- Carries two upright gear motors whose drums pull the cords of a robot arm's elbow.
- Datum: the plate's underside, midway between the motor axes; x points away from the arm.
- Motors hang below, axes at y = ±57 mm: 48 mm across, pilot 22 x 3 mm, four M4 threads on a 36 mm circle set at 45°, 0.87 kg each. Their 10 mm shafts stand 25 mm above the datum.
- Two legs below, each 10 mm thick, centred on y = ±20 mm. Their top edges run from x = -22 to +4 mm, with M4 threads at x = -15 and -2 mm.
- Drums 30 mm across turn above, starting 7 mm over the datum.
- Each cord pulls level toward -x with up to 60 N, at most 26 mm above the datum.
- Two a year, for a dry laboratory.

Everything the plate meets is flat, so it stays a flat plate: 6 mm 6061 aluminium, laser-cut, with bores and countersinks milled.

The outline is a slot 52 mm wide and 166 mm long, its round ends centred on the motors. That covers each 48 mm motor with 2 mm to spare. Two 22 mm bores take the pilots, which fixes the drum spacing without adjustment.

The drums run only 1 mm above the top face. The eight M4 motor screws, whose heads reach under the drums, are therefore countersunk. The four leg screws are of the same kind.

A cord at the top of its drum pulls about 23 mm above the plate's middle and twists the plate with 60 x 23 = 1,380 N mm. Over a section of 52 x 6 mm that is 1,380 / (52 x 6² / 3) = 2.2 MPa. The thickness is there for the countersinks and pilots, not for strength.

The part in build123d (millimetres):

```python
"""Tendon plate."""

import math
from build123d import *

DISC_T = 6
MOTOR_PILOT_D = 22
MOTOR_PCD = 36
CORD_D = 1
CORD_Y = 69
DRUM_D = 23
TENDON_X = 120
TENDON_PLATE_W = 52
LEG_Y = 20
LEG_TOP_SCREWS = (105, 118)
DRUM_R = (DRUM_D + CORD_D) / 2
TENDON_Y = CORD_Y - DRUM_R
CLEAR = {3: 3.4, 4: 4.5, 5: 5.5}
SINK = {3: 6.72, 4: 8.96, 5: 11.2}  # ISO 10642
LEAD = 0.5  # lead-in chamfer
DOWN = (Align.CENTER, Align.CENTER, Align.MAX)


def polar(r, angle, across=0):
    a = math.radians(angle)
    return r * math.cos(a) - across * math.sin(a), r * math.sin(a) + across * math.cos(a)


def circle_of(pcd, count, start=45):
    return [polar(pcd / 2, start + 360 * k / count) for k in range(count)]


MOTOR_HOLES = circle_of(MOTOR_PCD, 4)
LEG_TOP_HOLES = [(x - TENDON_X, s * LEG_Y) for s in (-1, 1) for x in LEG_TOP_SCREWS]
TENDON_MOTOR_HOLES = [(x, y + s * TENDON_Y) for s in (-1, 1) for x, y in MOTOR_HOLES]


def on_top(points, z):
    return [Pos(x, y, z) for x, y in points]


def from_below(points, z=0):
    return [Pos(x, y, z) * Rot(180, 0, 0) for x, y in points]


def countersink(places, m, depth):
    with Locations(*places):
        Cylinder(CLEAR[m] / 2, depth, align=DOWN, mode=Mode.SUBTRACT)
        Cone(CLEAR[m] / 2, SINK[m] / 2, (SINK[m] - CLEAR[m]) / 2, align=DOWN, mode=Mode.SUBTRACT)


def bore(places, d, depth, lead=0):
    with Locations(*places):
        Cylinder(d / 2, depth, align=DOWN, mode=Mode.SUBTRACT)
        if lead:
            Cone(d / 2, d / 2 + lead, lead, align=DOWN, mode=Mode.SUBTRACT)


with BuildPart() as plate:
    with BuildSketch():
        SlotCenterToCenter(2 * TENDON_Y, TENDON_PLATE_W, rotation=90)
    extrude(amount=DISC_T)
    bore(from_below([(0, -TENDON_Y), (0, TENDON_Y)]), MOTOR_PILOT_D, DISC_T, LEAD)
    countersink(on_top(TENDON_MOTOR_HOLES + LEG_TOP_HOLES, DISC_T), 4, DISC_T)

result = plate.part
```
